The main joint of a pair of locking pliers needs its permanent pin. A jaw plate, 6 mm thick with a 6 mm hole, has to turn freely between two walls of a steel handle. Each wall is 2 mm thick, and their inner faces are 6.3 mm apart. One wall is pierced 5.85 mm and the other 5.3 mm, on the same axis.

The joint carries 6.2 kN across the pin each time the pliers lock. The walls must not be drawn together when the pin is fixed, or the jaw will bind. Nothing may stand more than 2 mm proud of either wall, since the tool is pushed into tight places and handled all day. It will be oiled now and then, but never taken apart. Annual need: 20,000.

Binding is the risk here, so the pin has a shoulder. Its 5.85 mm shank fills the near wall and passes through the jaw, then ends against the inner face of the far wall. Only a 5.3 mm tenon goes on through. Hammering over the tenon therefore clamps the far wall against the shoulder and can't squeeze the gap.

The jaw's 6 mm hole has 0.15 mm of play on the shank. The load splits between two shear planes, and the weaker one is the tenon: 3,100 / 22 = 140 MPa.

It is cold headed from 23MnB4 and left unhardened, because the second head is formed at assembly. Both heads are 8.2 mm across and 1.5 mm high with well-rounded rims, which keeps them within the 2 mm allowed and smooth to the hand.

The part in CadQuery (millimetres):

```python
"""Pivot rivet."""

import cadquery as cq

PLATE = 6
SIDE_PLAY = 0.15
FRAME_SHEET = 2
FRAME_HALF = PLATE / 2 + SIDE_PLAY + FRAME_SHEET
PIVOT_D = 6
PLAY = 0.15
RIVET_HOLES = (PIVOT_D - PLAY, 5.3)
RIVET_HEAD = (8.2, 1.5)
HEAD_ROUND = 0.8
holes = RIVET_HOLES
half = FRAME_HALF
sheet = FRAME_SHEET
head = RIVET_HEAD

pin = (
    cq.Workplane("XY", origin=(0, 0, -half - head[1]))
    .circle(head[0] / 2)
    .extrude(head[1])
    .faces(">Z")
    .workplane()
    .circle(holes[1] / 2)
    .extrude(sheet)
    .faces(">Z")
    .workplane()
    .circle(holes[0] / 2)
    .extrude(2 * half - sheet)
    .faces(">Z")
    .workplane()
    .circle(head[0] / 2)
    .extrude(head[1])
    .faces("<Z or >Z")
    .edges()
    .fillet(HEAD_ROUND * head[1])
)

result = pin
```
